On top of a mower's chassis the end of each caster's swivel pin, its retaining clip and the upper bearing lie open to rain and clippings. Something must cover them.

- The round housing stands upright and is 43.3 mm across where the cover begins, tapering to 43.1 at its top 6 mm higher.
- The pin ends level with the housing's top and turns freely, so nothing may touch it.
- The chassis flange passes 28 mm from the pin's axis.
- It stays on through hosing and vibration, and comes off by hand for service.
- Sun, frost and fertiliser; 100,000 a year.

The housing has no groove or thread, so the cover must hold by its own grip. I make it a pressed EPDM cap whose mouth is 42.0 mm across, about 3% under the housing. It stretches on, seals all round, and peels off without a tool. EPDM keeps its spring through sun and frost.

The skirt is 3.5 mm thick, which gives it a firm grip, and its outer radius, 24.5 mm free and about 25.1 mm once stretched on, leaves about 3 mm to the flange. Above the skirt the cap closes in a deep round dome, 34 mm high in all, with a top 2.4 mm thick. Water and clippings run off it, and the hollow stays well clear of the turning pin. The inside narrows only slightly, so the rubber strips off a plain core.

The part in build123d (millimetres):

```python
"""Caster dome. A soft cap, 3 % under its boss's size."""

import math
from build123d import *

DOME_R = 24.5


def sketch(corners, grow=0.0, on=Plane.XY):
    """A face through corners (u, v) or (u, v, radius), grown outward by grow."""
    points, radii = [Vector(c[0], c[1]) for c in corners], [c[2] if len(c) > 2 else 0 for c in corners]
    if sum(a.cross(b).Z for a, b in zip(points, points[1:] + points[:1])) < 0:
        points, radii = points[::-1], radii[::-1]
    bends = []
    for k, (p, r) in enumerate(zip(points, radii)):
        a, b = (p - points[k - 1]).normalized(), (points[(k + 1) % len(points)] - p).normalized()
        turn, out = math.atan2(a.cross(b).Z, a.dot(b)), Vector(a.Y + b.Y, -a.X - b.X).normalized()
        p, r = p + out * (grow / math.cos(turn / 2)), r and max(r + grow * math.copysign(1, turn), 0.4)
        run = r * abs(math.tan(turn / 2))
        bends.append((p - a * run, p - out * math.copysign(r / math.cos(turn / 2) - r, turn), p + b * run, r))
    edges = []
    for (start, middle, end, r), following in zip(bends, bends[1:] + bends[:1]):
        edges += ([Edge.make_three_point_arc(start, middle, end)] if r else []) + [Edge.make_line(end, following[0])]
    return on * Face(Wire(edges))


def section(corners):
    """A sketch in the xz plane: (radius, z) for a revolve, or (x, z) for a side view."""
    return sketch(corners, on=Plane.XZ)


r = DOME_R
with BuildPart() as dome:
    revolve(section([(r, 0), (r - 0.6, 34, r - 3), (0, 34), (0, 31.6), (r - 3.9, 31.6, r - 6), (r - 3.6, 6), (r - 3.5, 0)]), Axis.Z)

result = dome.part
```
